- Seals the joint between a suction fan's inlet and the air hood above it in a robot vacuum.
- Datum: the fan's flat top face, with a round inlet of 28 mm.
- The hood's flat underside is 1.3 mm above the datum, with an opening of the same size on the same axis. Around it the hood is flat out to a diameter of 38 mm.
- The hood is screwed to the fan, so the gap is fixed, give or take moulding tolerances.
- Pressure across the joint: 1,800 Pa, inward.
- The seal must not narrow the inlet or strain the hood.
- Filtered air, slight vibration.
- 50,000 a year.

Two moulded faces never lie quite parallel, and 1,800 Pa is little to hold, so soft foam does the sealing. A flat ring can be cut from the roll on a simple steel-rule die.

The inner diameter is 28 mm, equal to the inlet, so the air sees no step. The ring is 4 mm wide. Its outer diameter of 36 mm stays 1 mm inside the edge of the hood's flat.

The foam is 2 mm thick and is squeezed to 1.3 mm, about a third. That leaves some spring to follow tolerances on either side without bending the hood. The pressure pushes the ring inward with only 1,800 Pa × 147 mm² = 0.3 N, which the squeezed faces and an adhesive back hold.

The model, in FreeCAD:

```python
"""Fan gasket."""

import FreeCAD as App
import Part
from FreeCAD import Vector

FAN_INLET = 28

foam = Part.makeCylinder(FAN_INLET / 2 + 4, 2).cut(Part.makeCylinder(FAN_INLET / 2, 2))

result = foam
Part.show(result)
```
